A lid over the battery of a low pallet cart, opened by one person at every battery change. Datum: the opening's centre; x across, y along.
- Opening in the cover: 456 (x) x 356 mm.
- Three friction hinges of 1 N m each, pin at y 192; M4 holes at y 172, x ±13 round -160, 0 and 160. They must hold the lid at any angle.
- Quarter-turn latch, 22 mm, at (0, -158).
- Recessed pull, 90 x 40 mm, at (0, -108), M4 at x ±53.
- Magnet of a safety switch: M4 at (-168, -158) and (-146, -158).
- These fittings add about 0.4 N m about the hinges.
- Grit falls on it. 100 a year.

The hinges settle the material. They hold 3 N m together. A lid of 478 x 378 x 1.9 mm weighs 0.9 kg in aluminium, which makes 0.9 x 9.81 x 0.192 = 1.7 N m when level, or about 2.1 with the fittings. In steel it would be nearly 5 N m, and the lid would fall on someone's hands. So it is 5052, laser cut flat and powder coated.

It laps the opening by 11 mm all round, so grit lands on the cover and not on the battery, and the cover carries its edge when someone leans on it. The corners are rounded to 14 mm.

The pull's opening is 91 x 41 mm, 0.5 mm clear on each side. The latch has a 22.4 mm hole and every M4 a 4.5 mm one. All fittings bolt through, since 1.9 mm is too thin to tap.

The part in OpenSCAD (millimetres):

```openscad
// Battery hatch.

$fn = 96;

T_COVER = 1.9;
CLEARANCE = 4.5;  // M4
HATCH_X = -93;
HATCH_L = 456;
HATCH_W = 356;
HATCH_LAP = 11;
PULL = [90, 40];
PULL_Y = -108;
PULL_HOLES = [-53, 53];
HINGE_XS = [-160, 0, 160];
HINGE_HOLES = [-13, 13];
HINGE_REACH = 20;
LATCH_Y = -158;
INTERLOCK_X = -250;
INTERLOCK_GAP = 4;
INTERLOCK_HOLES = [-11, 11];
INTERLOCK_BACK = 17;
HINGE_Y = HATCH_W / 2 + HATCH_LAP + 3;
INTERLOCK_Y = -HATCH_W / 2 - 1;  // the switch's face
MAGNET_Y = INTERLOCK_Y + INTERLOCK_GAP;
HINGE_SCREWS = [for (x = HINGE_XS) for (hole = HINGE_HOLES) x + hole];
MAGNET_SCREWS = [for (x = INTERLOCK_HOLES) [INTERLOCK_X + x, MAGNET_Y + INTERLOCK_BACK]];

module rounded_rectangle(size, r) {
    offset(r = r)
        square([size[0] - 2 * r, size[1] - 2 * r], center = true);
}

module screw_hole() {
    circle(d = CLEARANCE);
}

module hatch() {
    linear_extrude(height = T_COVER)
        difference() {
            rounded_rectangle([HATCH_L + 2 * HATCH_LAP, HATCH_W + 2 * HATCH_LAP], 14);
            translate([0, PULL_Y])
                rounded_rectangle([PULL[0] + 1, PULL[1] + 1], 5);
            translate([0, LATCH_Y])
                circle(d = 22.4);
            for (x = HINGE_SCREWS)
                translate([x, HINGE_Y - HINGE_REACH])
                    screw_hole();
            for (x = PULL_HOLES)
                translate([x, PULL_Y])
                    screw_hole();
            for (p = MAGNET_SCREWS)
                translate([p[0] - HATCH_X, p[1]])
                    screw_hole();
        }
}

hatch();
```
